Background: four cylinders, each with 100 ml of liquid, hang in a row in a ventilated box on the side of an instrument. The last in the row, on the right as seen from the front, holds water. The others hold precursors such as trimethylaluminium, which catches fire in air and reacts violently with water. The box needs a floor that keeps in whatever they may spill.

- Hold the contents of all four cylinders at once.
- Fit the box: 340 mm wide inside, with its front wall 147 mm from the cabinet's side. The floor's underside is level with the walls' lower edges. The box's upright corners have an inside radius of 3.
- Stay below the door opening, which starts 15.5 mm above that underside.
- At the rear, leave 3 mm to the cabinet for the box's turned-in lips. Between those lips, offer an upright face for a sponge strip 10 mm high, which seals that gap.
- Tie the box's two side walls and front together at the bottom.
- Build 30 a year.

Spilled liquid must stay in until it can be cleared away safely, so the floor is a tray with four walls. Trimethylaluminium is never wiped up as a liquid: it burns out under dry sand first. The tray is laser cut from 2 mm 5052-H32 and folded up on every side. Each wall runs on by 1.8 at its ends, which closes the corners enough to weld them tight. Powder coating follows, together with the box, once all seams are welded.

Outside it is 340 x 144 and 15 high. That fills the box's width, leaves the 3 mm at the rear, and ends 0.5 below the door opening. At the corners the ends of the walls would stand 0.1 into the box's radii, so the welded corners are ground to a radius of 3.5 before the tray goes in. Inside, 336 x 140 x 13 mm gives 0.6 litres, against 0.4 in the four cylinders.

In an undivided tray, though, spilled water and trimethylaluminium would run together. So a cross wall of the same sheet, 140 long and 13 high, with its lower corners rounded to 2 to suit the tray's bends, is welded in tight midway between the water's cylinder and the next. Its middle is 134 from the inside of the tray's nearer end. That leaves 0.24 litres for the water's 0.1, and 0.37 for the other three cylinders' 0.3.

Each wall has 11 of flat above its bend. At the rear this takes the 10 mm sponge strip. On the other three sides it lies against the box, where it is welded, and so the tray also ties the walls together.

The model, in build123d:

```python
"""Drip pan. The box's floor. With its corners welded shut it holds 0.6 litres, more than all four cylinders.
Its cross wall keeps spilled water from the precursors.

Its underside lies on z = 0, and its front looks to -y. y = 0 is the cabinet's middle; the side that carries the box is at y = -190.5.
"""

from build123d import *

WIDTH = 381
T = 2  # every cover but the source box and its door, and the inside radius of its bends
BEND, EAR = 2 * T, T - 0.2  # a bend's outside radius; how far a flange runs on to close a corner
BOX_X = (23, 369)
BOX_DEEP = 150
BOX_T = 3
BOX_Y = -WIDTH / 2 - BOX_DEEP
STIFFENER = 11
PAN_INSET = BOX_T + BEND
PAN_X, PAN_Y = (BOX_X[0] + PAN_INSET, BOX_X[1] - PAN_INSET), (BOX_Y + PAN_INSET, -WIDTH / 2 - PAN_INSET)
PAN_R = 3.5  # the welded corners are ground to it, to clear the box's inside radii of 3
DOSE_PITCH = 56
DOSE_X = [90 + k * DOSE_PITCH for k in range(4)]  # the cylinders; the last holds water
UP = (0, 0, 1)


def outline(corners, on=Plane.XY):
    """A sketch through corners (u, v) or (u, v, radius)."""
    with BuildSketch(on) as sketch:
        Polygon(*[c[:2] for c in corners], align=None)
        for u, v, radius in (c for c in corners if len(c) == 3):
            fillet(sketch.vertices().sort_by_distance((u, v, 0))[0], radius)
    return sketch.sketch


def prism(corners, z0, z1, on=Plane.XY, mode=Mode.ADD):
    extrude(outline(corners, on.offset(z0)), amount=z1 - z0, dir=on.z_dir, mode=mode)


def fold(start, end, *legs, t=T, ears=(0, 0)):
    """A flange on an edge of a sheet that lies on z = 0, to the left of that edge.

    Each leg is (angle, flat length) or (angle, flat length, inside radius); a positive angle folds up.
    Ears widen the first flat at the start and at the end, to close a corner.
    """
    edge = Vector(*end) - Vector(*start)
    along = edge.normalized()
    out, up, at = along.cross(Vector(UP)), Vector(UP), Vector(*start, t / 2)

    def section(before, after):
        ends = at - along * before, at + edge + along * after
        return Face(Wire.make_polygon([ends[k] + up * (s * t / 2) for k, s in ((0, -1), (1, -1), (1, 1), (0, 1))]))

    for angle, flat, *radius in legs:
        side = 1 if angle > 0 else -1
        centre = at + up * (side * ((radius[0] if radius else t) + t / 2))
        add(Solid.revolve(section(0, 0), abs(angle), Axis(centre, along * -side)))
        swing = Axis((0, 0, 0), along * -side)
        at = centre + (at - centre).rotate(swing, abs(angle))
        out, up = out.rotate(swing, abs(angle)), up.rotate(swing, abs(angle))
        add(Solid.extrude(section(*ears), out * flat))
        at, ears = at + out * flat, (0, 0)


(x0, x1), (y0, y1) = PAN_X, PAN_Y
corners = [(x0, y0), (x1, y0), (x1, y1), (x0, y1)]
with BuildPart() as part:
    prism(corners, 0, T)
    for edge in zip(corners, corners[1:] + corners[:1]):
        fold(*edge, (90, STIFFENER), ears=(EAR, EAR))
    top, middle = BEND + STIFFENER, (DOSE_X[-2] + DOSE_X[-1]) / 2
    prism([(x0 - BEND, y0 - BEND, PAN_R), (x1 + BEND, y0 - BEND, PAN_R), (x1 + BEND, y1 + BEND, PAN_R), (x0 - BEND, y1 + BEND, PAN_R)],
          0, top, mode=Mode.INTERSECT)
    # The cross wall, its lower corners rounded to suit the bends
    prism([(y0 - T, T, T), (y1 + T, T, T), (y1 + T, top), (y0 - T, top)], middle - T / 2, middle + T / 2, Plane.YZ)

result = part.part
```
